- Closes the top of a transceiver's zinc shell, cools its chip and braces the shell. 200,000 a year.
- Datum: the seam plane and the front end of the seat, in mm. Seat 41.7 long; width 13.7, narrowing to 13.55 between 10.8 and 13.1. The top is 1.1 above the seam.
- M1.6 x 5 screws come up at 15.8 and 32.4, through bosses whose tops are 6.2 below the seam. The board's holes there are 3.2.
- Board top 4.2 below the seam. Chip 7 x 7 at 21.7, top 3.0 below; its 1.5 thick pad wants 10 to 25% squeeze.
- Pillars on the shell at x ±5.5 and beyond: front face at 1.8, rear face at 15.7, both at the foot, 5.2 below the seam, and drafted 1° so that the pillars narrow upward. 50 N on the nose must not spread them.
- Grounding fingers 1.7 wide rise at x ±2.25, from 2.7 to 9.5. Their band, 0.2 thick, lies under the cover from 12.3 to 14.1 and must not slide forward.
- The side walls are open from 3.1 to 9.6 (1.55 to 11.15 at the seam); close them down to 1.45 below the seam.
- Label 11 x 30 from 11.5. Shield the rear round the card.
- A sprung contact on the board, 1.5 wide, joins the cable's termination to the shell. Its crown is at x 4.0, 1.0 from the front, and 2.0 above the board when free; the cover presses it down to 1.6.

The chip's heat, the shielding and the bracing all want solid metal, so the cover is a zinc die casting with copper and nickel plating. Every feature underneath draws straight down, so the tool needs no slides.

A pedestal reaches 1.8 mm below the seam and leaves 1.2 mm for the pad, a squeeze of 20%. Two columns, 2.8 mm at the tip, pass through the board and are tapped 4.5 mm deep. They end 0.05 mm short of the shell's bosses, so the screws pull the seam shut first.

Ribs stand just outside the pillars, with 0.03 mm play. When the nose is pushed down the pillars try to part, and the ribs carry that tension through the plate.

Slots 2 mm wide let the grounding fingers out. Tabs fill the tops of the side openings. A bulkhead ends 0.4 mm above the board, and the label lies in a 0.15 mm recess.

The model, in CadQuery:

```python
"""Cover, in the transceiver's coordinates: the seam is at z = 9.9, the seat's front end at y = 17.2; z points up, y to the rear."""

from math import radians, tan
import cadquery as cq

TAIL_W = 13.55
TAIL_H = 8.55
CARD_T = 1.0
CARD_RISE = 2.25
NOSE_W = 13.7
TAIL_Z = 2.45
TOP = TAIL_Z + TAIL_H
NARROWS = (28, 30.3)
SEAM_Z, COVER_Y, COVER_END = 9.9, 17.2, 58.9
WINDOW_Y, WINDOW_Z, TAB_RAMP = (20.3, 26.8), (5.35, 8.45), 1.55
EDGE_R = 0.15
GAP = 0.05
DRAFT = 1.5
HOOK_DRAFT = 1
WALL = 0.65
HOOK_YS = (19, 32.9)
HOOK_PLAY = 0.03
SCREW_YS = (33, 49.6)
BOSS_Z = 3.7
SCREW_D = 1.6
BOARD_Z = TAIL_Z + CARD_RISE
SLOT_X, SLOT_W, SLOT_Y = 2.25, 2, (19.5, 27.1)
LABEL_W = 11
LABEL_L = 30
LABEL_Y = 28.7
LABEL_CUT = 2
RECESS = 0.15
COLUMN_D, COLUMN_Z, THREAD_L = 2.8, BOSS_Z + GAP, 4.5
RIB_X, RIB_T, RIB_L, DAM_Y, DAM_T, DAM_GAP = 5.5, 0.85, 1.6, 50.7, 0.8, 0.4  # ribs over the board's edges, rear bulkhead
ROOT_Y = 29.5
PHY_Y, PHY_W, PHY_H, PAD_T, PAD_SQUEEZE = 38.9, 7, 1.2, 1.5, 0.3
SHELL_CONTACT_X, SHELL_CONTACT_Y, SHELL_CONTACT_H = 4.8, 18.2, 1.6  # 2 high when free, pressed down by the cover
BOARD_TOP = BOARD_Z + CARD_T


def slope(angle):
    return tan(radians(angle))


def level(z):
    return cq.Workplane("XY", origin=(0, 0, z))


def span(z, u0, u1, v0, v1):
    """A rectangle between two pairs of limits."""
    return level(z).center((u0 + u1) / 2, (v0 + v1) / 2).rect(abs(u1 - u0), abs(v1 - v0))


def drafted(z, limits, angle):
    """A block that widens from its rectangle at z up to the seam, with sharp corners."""
    u0, u1, v0, v1 = limits
    height = SEAM_Z - z
    growth = 2 * height * slope(angle)
    return (
        span(z, *limits)
        .workplane(offset=height)
        .rect(abs(u1 - u0) + growth, abs(v1 - v0) + growth)
        .loft(ruled=True)
    )


def both_sides(*points):
    """The outline that is symmetric about its vertical axis."""
    return [*points, *[(-u, v) for u, v in reversed(points)]]


def tab_outline(gap=0):
    """Side view of the cover's tab over a side window."""
    front, back = WINDOW_Y[0] + gap, WINDOW_Y[1] - gap
    return [(front - TAB_RAMP, SEAM_Z), (front, WINDOW_Z[1]), (back, WINDOW_Z[1]), (back + TAB_RAMP, SEAM_Z)]


def label_outline(z, margin=0):
    half, front = LABEL_W / 2 + margin, LABEL_Y - margin
    end, corner_r = LABEL_Y + LABEL_L + 2 * margin, 0.5
    return (
        level(z)
        .moveTo(half, front + corner_r)
        .lineTo(half, end)
        .lineTo(-half, end)
        .lineTo(-half, front + LABEL_CUT)
        .lineTo(LABEL_CUT - half, front)
        .lineTo(half - corner_r, front)
        .tangentArcPoint((half, front + corner_r), relative=False)
        .close()
    )


drilled = True

# Plate, side tabs, finger slots and the label's recess
cover = (
    level(SEAM_Z)
    .polyline(both_sides((NOSE_W / 2, COVER_Y + GAP), (NOSE_W / 2, NARROWS[0]), (TAIL_W / 2, NARROWS[1]), (TAIL_W / 2, COVER_END - GAP)))
    .close()
    .extrude(TOP - SEAM_Z)
    .faces(">Z")
    .edges("not |X")
    .fillet(EDGE_R)
)
for s in (1, -1):
    tab = cq.Workplane("YZ", origin=(s * NOSE_W / 2, 0, 0)).polyline(tab_outline(2 * GAP)).close().extrude(-s * WALL)
    cover = cover.union(tab)
for x in (SLOT_X, -SLOT_X):
    cover = cover.cut(span(TOP, x - SLOT_W / 2, x + SLOT_W / 2, *SLOT_Y).extrude(SEAM_Z - TOP))
cover = cover.cut(label_outline(TOP, 0.1).extrude(-RECESS))

# Ribs over the board's edges. The first two pairs hook over the pillars, and tie the nose to the tail across the windows
rib_z = BOARD_TOP + 2 * GAP
reach = RIB_L / 2 + HOOK_PLAY - (rib_z - BOARD_Z) * slope(HOOK_DRAFT)
for x in (RIB_X, -RIB_X):
    for y in (HOOK_YS[0] - reach, HOOK_YS[1] + reach, DAM_Y + (DAM_T - RIB_L) / 2):
        limits = (x - RIB_T / 2, x + RIB_T / 2, y - RIB_L / 2, y + RIB_L / 2)
        cover = cover.union(drafted(rib_z, limits, HOOK_DRAFT))

# Rear bulkhead, the shell contact's boss, the spring's stop, the chip's pedestal
for z, limits in ((BOARD_TOP + DAM_GAP, (-RIB_X, RIB_X, DAM_Y - DAM_T / 2, DAM_Y + DAM_T / 2)),
                  (BOARD_TOP + SHELL_CONTACT_H, (SHELL_CONTACT_X - 1.6, RIB_X - RIB_T / 3, SHELL_CONTACT_Y - 0.7, SHELL_CONTACT_Y + 0.7))):
    cover = cover.union(drafted(z, limits, DRAFT))
cover = cover.union(level(SEAM_Z - 0.5).center(0, ROOT_Y - 0.5).rect(2, 0.8).extrude(0.5))
pad_z = BOARD_TOP + PHY_H + PAD_T - PAD_SQUEEZE
pedestal = (
    cq.Workplane("XY", origin=(0, PHY_Y, SEAM_Z))
    .placeSketch(cq.Sketch().rect(PHY_W + 0.6, PHY_W + 0.6).vertices().fillet(0.8))
    .extrude(pad_z - SEAM_Z, taper=3)
)
cover = cover.union(pedestal)

# Screw columns end short of their bosses, so that the screws draw the seam shut
for y in SCREW_YS:
    column = cq.Solid.makeCone(
        COLUMN_D / 2,
        COLUMN_D / 2 + (SEAM_Z - COLUMN_Z) * slope(DRAFT),
        SEAM_Z - COLUMN_Z,
        cq.Vector(0, y, COLUMN_Z),
    )
    cover = cover.union(cq.Workplane(obj=column))
if drilled:
    cover = cover.cut(level(COLUMN_Z).pushPoints([(0, y) for y in SCREW_YS]).circle(SCREW_D / 2).extrude(THREAD_L))

result = cover
```
